- Housing for ten small screw clamps in a row, pitch 5.08 mm, on a drive's terminal board. Wires up to 1.5 mm² come from the front, slanting down.
- Datum: board's face and the row of screw axes.
- Cages: 4 wide, 3.9 deep, between 1.7 and 11.8 mm high over their travel of 2.4; they must not turn. Their mouths are 2.8 wide and start at 3.7.
- Screws: heads 3.9 x 1.2 mm, underside at 12.2; they must stay captive but reachable from above. Torque 0.5 N m.
- Brass bars: legs 4.3 wide and 1 thick, centred 2.75 behind the axes, with barbs 4.6 wide; the housing holds them for soldering. Above 3.6 mm the bars are 2.4 wide, and they run forward through the cages with their top at 7.3.
- Room: 52.6 mm along the row, 14.15 high; 5 behind the axes, but only 3.9 above a height of 11, and 3.8 in front of them.
- Flame retardant, insulating at 24 V. 40,000 a year.

Ten clamps share one housing, which keeps their pitch true for soldering. I mould it in flame-retardant PA6, tough enough for thin walls and for barbs to bite into.

The clamps' pockets open toward the board, so bars, cages and screws stand ready and the block drops over them. It is 51.6 mm long, 7.8 deep and 14 high.

Each cage slides in a pocket of 4.2 mm. The wall to the next one is 0.88 mm at the top and about 0.67 at the board, after draft. If the cage alone took 0.5 N m, it would press with 0.5 / 0.0039 = 130 N, but the bar through it helps, and the next cage backs every wall but the two at the ends.

The legs sit in 4.4 mm grooves, where the barbs bite 0.1 mm a side. A 3.3 mm hole over each head keeps the screw in.

The wire entries flare upward at 45 degrees for slanting wires; one slide forms all ten. High up, the back steps in by 0.58 mm to clear the shell.

CAD program (CadQuery, mm):

```python
"""Logic block."""

import math
import cadquery as cq


def span(middle, size):
    return (middle - size / 2, middle + size / 2)


def mid(ends):
    return (ends[0] + ends[-1]) / 2


DRAFT = 0.5
PRESS_PLAY = 0.1
CLAMP_PLAY = 0.2
NOSE_Y = -9.8
SIGNAL_CLAMP = dict(head=(3.9, 1.2), lip=0.3, shank=4.9, tip=7.3, travel=2.4,
                    cage=(4, 3.9), strip=0.6, slack=(0.2, 0.05), flare=45, guide=2.25,
                    bar=(2.4, 1), leg_y=2.75, leg=4.3, grip=(1.8, 3.6))
WAY_PITCH = 5.08
WAY_Y = (-3.8, 4)
WAY_HEIGHT = 14
WAY_END = 0.4
WAY_STEP = (3.3, 4.1)  # the block's back steps in under the shell


def cage_floor(clamp):
    """Height of the face on which the wire lies in the open cage, counted from the bar's top face."""
    return -clamp["bar"][1] - clamp["slack"][0] - clamp["travel"]


def head_bore(clamp):
    under = clamp["tip"] + clamp["shank"]
    return (under - 0.2, under + clamp["head"][1] + 0.1)


def guide_pocket(across, ys, top):
    """A pocket open to the board; it has its nominal size at the top and widens downwards."""
    spread = 2 * top * math.tan(math.radians(DRAFT))
    return (
        cq.Workplane("XY")
        .center(0, mid(ys))
        .rect(across + CLAMP_PLAY + spread, ys[1] - ys[0] + spread)
        .extrude(top, taper=DRAFT)
    )


def cage_pockets(clamp):
    """The room of a clamp, open to the board: the guides of the cage, the bar's channel, and the grooves that hold its leg."""
    (width, length), (bar, thickness), roof = clamp["cage"], clamp["bar"], head_bore(clamp)[0]
    front, leg = -(length + CLAMP_PLAY) / 2, span(clamp["leg_y"], thickness)
    grooves = (
        cq.Workplane("XY")
        .center(0, clamp["leg_y"])
        .rect(clamp["leg"] + PRESS_PLAY, thickness)
        .extrude(clamp["grip"][1])
    )
    return [
        guide_pocket(width, (front, clamp["guide"]), roof),
        guide_pocket(bar, (front, mid(leg)), roof),
        guide_pocket(bar, (0, leg[1]), clamp["tip"] + 0.1),
        grooves,
    ]


def wire_entry(clamp, front=NOSE_Y, radius=0.2):
    """A funnel to the cage's mouth; its roof flares where the wires come slanting down."""
    (width, length), tip = clamp["cage"], clamp["tip"]
    mouth = width - 2 * clamp["strip"]
    floor, roof = tip + cage_floor(clamp), tip - clamp["bar"][1] / 2
    depth = -length / 2 - front
    funnel = (
        cq.Workplane("ZX", origin=(0, front, 0))
        .center(mid((floor, roof)), 0)
        .rect(roof - floor - 2 * radius, mouth - 2 * radius)
        .offset2D(radius + depth * math.tan(math.radians(5)))
        .extrude(depth, taper=5)
    )
    rise = depth * math.tan(math.radians(clamp["flare"]))
    flare = (
        cq.Workplane("YZ")
        .polyline([(-length / 2, roof - 1), (-length / 2, roof), (front, roof + rise), (front, roof - 1)])
        .close()
        .extrude(mouth / 2, both=True)
    )
    return [funnel, flare]


def screw_bore(clamp, top):
    """The screw head's bore, and the screwdriver's hole above its lip."""
    roof, lip = head_bore(clamp)
    head = (clamp["head"][0] + CLAMP_PLAY) / 2
    hole = clamp["head"][0] / 2 - clamp["lip"]
    return (
        cq.Workplane("XZ")
        .polyline([
            (0, roof),
            (head, roof),
            (head - (lip - roof) * math.tan(math.radians(DRAFT)), lip),
            (hole, lip),
            (hole + (top - lip) * math.tan(math.radians(8)), top),
            (0, top),
        ])
        .close()
        .revolve(360, (0, 0, 0), (0, 1, 0))
    )


ways = 10
top = WAY_HEIGHT

body = (
    cq.Workplane("XY")
    .center(0, mid(WAY_Y))
    .rect(ways * WAY_PITCH + 2 * WAY_END, WAY_Y[1] - WAY_Y[0])
    .extrude(top, taper=DRAFT)
)

step_y, step_depth = WAY_STEP
step = (
    cq.Workplane("YZ")
    .polyline([
        (step_y, top),
        (step_y + step_depth * math.tan(math.radians(DRAFT)), top - step_depth),
        (10, top - step_depth),
        (10, top),
    ])
    .close()
    .extrude(50, both=True)
)
body = body.cut(step)
body = body.faces(">Z").edges(">Y").chamfer(0.5)

clamps = cq.Workplane("XY").rarray(WAY_PITCH, 1, ways, 1)
for room in [*cage_pockets(SIGNAL_CLAMP), *wire_entry(SIGNAL_CLAMP), screw_bore(SIGNAL_CLAMP, top)]:
    body = body.cut(clamps.eachpoint(room))

result = body
```
